A flat-cylinder generator engine needs its cooling air kept over the fins, led on round the muffler, and the muffler's heat kept off the petrol tank. Origin: crank axis and cylinder centre; −x toward the head, y along the crank, z up.

- Fins end at z 58, x −125 to −67, y up to 56. The fan's back plate ends at y −37.
- M4 threads in the head's top at (x, y) −99, −25 and −99, 45.
- Muffler: x −138 to 32, y 69 to 123, z −50 to 50; very hot.
- Its M4 nut faces −x at x −142, y 106, z −10. Its M5 stay screw, along y, is at x 49, z −13; the stay's near face is at y 95.5.
- An 18 mm oil tube crosses x −143 at y 52, z −25.
- Tank floor at z 74.
- Avoid drumming at 87 and 173 Hz.
- 50,000 yearly.

Beside a hot muffler the part has to be metal, and it is mostly flat walls, so I blank it from 1 mm galvanised steel and bend it.

A flat top lies on the fins at z 58 and closes them from above, starting 0.5 mm from the back plate. From y 50 it widens into a hood over the muffler, with side walls at x −143 and 42. The outer wall reaches down to z −50. The hood stands 8 mm above the muffler's rim and leaves 15 mm of air below the tank. Its floor and most of its far end are open, so the air can leave.

Two screws hold the top to the head. A third holds the outer wall to the muffler's nut, and a tab on the inner wall is clamped under the stay. Large flat panels would drum, so three beads 3 mm deep stiffen them, two along the top and one up the outer wall. The frequencies still need a test. A notch in the outer wall's lower corner clears the oil tube by about 3 mm.

The part in OpenSCAD (millimetres):

```openscad
// Shroud. Keeps the fan's air between the fins, and leads it on round the muffler, whose heat it shields from tank, frame and covers.

$fn = 96;
eps = 0.01;

GAP = 0.5;
SHEET = 1;
GASKET = 0.5;
DECK = 94.5;
HEAD_L = 30;
FIN_Z = 58;
HEAD_FACE = DECK + GASKET;
HEAD_TOP = HEAD_FACE + HEAD_L;
COLUMN = -38;
CASE_BOLTS = [[-58, 48], [40, -67], [-57.5, -67], [49, -13], [-9, 48], [40, 40], [-9, -75]];
SHROUD = [-HEAD_TOP, -66];
SHROUD_SCREWS = [for (y = [-25, 45]) [-99, y]];
SHIELD = [-143, 42];  // the shroud's hood over the muffler
SHIELD_Y = [50, 125];
SHIELD_LOW = -50;
SHIELD_LIP = -112;
SHIELD_SCREW = [106, -10];
SHIELD_NOTCH = [64, -13];
BEAD_W = 4;  // they keep the hood from drumming
BEAD_H = 3;
TOP_BEADS = [for (y = [62, 113]) [[-130, y], [29, y]]];
WALL_BEADS = [[[76, -38], [76, 45]]];
MUFFLER_Y = 96;

// under the muffler's stay: its face, its end, bottom and top
SHIELD_TAB = [MUFFLER_Y - SHEET / 2, CASE_BOLTS[3][0] + 8, CASE_BOLTS[3][1] - 8, CASE_BOLTS[3][1] + 8];

x0 = SHIELD[0];
x1 = SHIELD[1];
y0 = SHIELD_Y[0];
y1 = SHIELD_Y[1];
face = SHIELD_TAB[0];
end = SHIELD_TAB[1];
low = SHIELD_TAB[2];
high = SHIELD_TAB[3];
top = FIN_Z + SHEET;
r = 2 * SHEET;

module block(x0, x1, y0, y1, z0, z1) {
    translate([x0, y0, z0])
        cube([x1 - x0, y1 - y0, z1 - z0]);
}

// Sheet that carries on a wall at x from y, and bends toward +x.
module flange(x, y, end, z0, z1) {
    step = 360 / $fn;
    inner = r - SHEET;
    translate([0, 0, z0])
        linear_extrude(z1 - z0)
            polygon(concat(
                [[x, y - eps]],
                [for (a = [180:-step:90]) [x + r + r * cos(a), y + r * sin(a)]],
                [[end, y + r], [end, y + r - SHEET]],
                [for (a = [90:step:180]) [x + r + inner * cos(a), y + inner * sin(a)]],
                [[x + SHEET, y - eps]]
            ));
}

// Drafted ribs that rise along z, each between two points.
module beads(lines) {
    width = BEAD_W + 2 * BEAD_H;
    for (line = lines)
        hull()
            for (p = line)
                translate(p) {
                    translate([0, 0, -eps])
                        cylinder(d = width, h = eps);
                    cylinder(d1 = width, d2 = BEAD_W, h = BEAD_H);
                }
}

module top_beads(z) {
    translate([0, 0, z])
        mirror([0, 0, 1])
            beads(TOP_BEADS);
}

module wall_beads(x) {
    translate([x, 0, 0])
        rotate([90, 0, 90])
            beads(WALL_BEADS);
}

// Section of the hood, with its upper corners rounded.
module arch(inset, bottom) {
    hull() {
        translate([x0 + inset, bottom])
            square([x1 - x0 - 2 * inset, 1]);
        for (x = [x0 + r, x1 - r])
            translate([x, top - r])
                circle(r - inset);
    }
}

module hood() {
    difference() {
        translate([0, y1, 0])
            rotate([90, 0, 0])
                linear_extrude(y1 - y0)
                    difference() {
                        arch(0, SHIELD_LOW);
                        arch(SHEET, SHIELD_LOW - eps);
                    }
        block(x1 - SHEET - eps, x1 + eps, y0 - eps, y1 + eps, SHIELD_LOW - eps, low);
        block(x1 - SHEET - eps, x1 + eps, face - r, y1 + eps, low - eps, high + 9);
    }
}

module body() {
    block(SHROUD[0], SHROUD[1], COLUMN + SHEET + GAP, y0 + eps, FIN_Z, top);
    hood();
    flange(x0, y1, SHIELD_LIP, SHIELD_LOW, FIN_Z - 4);
    flange(x1 - SHEET, face - r, end, low, high);
}

difference() {
    union() {
        body();
        top_beads(FIN_Z);
        wall_beads(x0 + SHEET);
    }

    // screw holes and notch
    for (p = SHROUD_SCREWS)
        translate([p[0], p[1], FIN_Z - eps])
            cylinder(d = 4.5, h = SHEET + 2 * eps);
    translate([CASE_BOLTS[3][0], face + eps, CASE_BOLTS[3][1]])
        rotate([90, 0, 0])
            cylinder(d = 6, h = SHEET + 2 * eps);
    translate([x0 - eps, SHIELD_SCREW[0], SHIELD_SCREW[1]])
        rotate([0, 90, 0])
            cylinder(d = 5, h = SHEET + 2 * eps);
    block(x0 - eps, x0 + SHEET + eps, y0 - eps, SHIELD_NOTCH[0], SHIELD_LOW - eps, SHIELD_NOTCH[1]);

    // ribs pressed into the sheet
    top_beads(top);
    wall_beads(x0);
}
```
